Five of these hold a robot's fixed front roof above its frame plate, and three of them also carry the lidar. That makes 300 a year.

The plate's upper face and the roof's underside are parallel, 52.6 mm apart. An M5 screw enters from each side, 9 mm deep. The roof is 3 mm ABS and must not dent under the clamping.

If someone steadies himself on the lidar with 100 N, one post sees about 150 N along its axis and 35 N sideways at its top. The space is damp but not wet, and the roof comes off for service.

The length is fixed, so what remains is the diameter, the threads and the metal. I take 14 mm bar of 6061-T6 aluminium, faced to 52.6 mm in the lathe; facing sets the height and squares the ends in one clamping each.

The sideways load bends the foot with 35 × 52.6 = 1.8 N m. Round the tapped hole that is 7 MPa, so strength doesn't settle the diameter. The end face does: it leaves a flat ring 4 mm wide round the thread for the ABS to bear on.

Both ends are tapped M5, 13 mm deep, so the 9 mm of screw never runs out of thread. Small 0.5 mm chamfers keep the edges from cutting into the roof. In this damp space the aluminium stays bare.

CAD program (build123d, mm):

```python
"""Roof post."""

from build123d import *

WALL = 3  # formed panels
SEAM_GASKET_T = 1.2
SHELL_TOP = 695
CROWN_Z = 750
POST_D = 14
POST_TAP = 13
RING_TOP = SHELL_TOP - SEAM_GASKET_T / 2
ROOF_POST_L = CROWN_Z - WALL - RING_TOP
REAR = (0, 1, 0)
DOWN = (0, 0, -1)
RIGHT = (1, 0, 0)
ON_BASE, HANGING = (Align.CENTER, Align.CENTER, Align.MIN), (Align.CENTER, Align.CENTER, Align.MAX)


def facing(point, way, across=None):
    """The place at a point whose z axis runs that way."""
    return Location(Plane(point, x_dir=across or (REAR if abs(Vector(way).X) > 0.9 else RIGHT), z_dir=way))


def blind_taps(d, core, depth, places):
    """Tapped holes below the given places in the part that is being built, drilled three pitches deeper."""
    with Locations(*places):
        Cylinder(d / 2, depth, align=HANGING, mode=Mode.SUBTRACT)
        Cylinder(core / 2, depth + 3 * (d - core), align=HANGING, mode=Mode.SUBTRACT)


length = ROOF_POST_L

with BuildPart() as post:
    Cylinder(POST_D / 2, length, align=ON_BASE)
    chamfer(post.edges().filter_by(GeomType.CIRCLE), 0.5)
    blind_taps(5, 4.2, POST_TAP, [facing((0, 0, 0), DOWN), Pos(0, 0, length)])

result = post.part
```
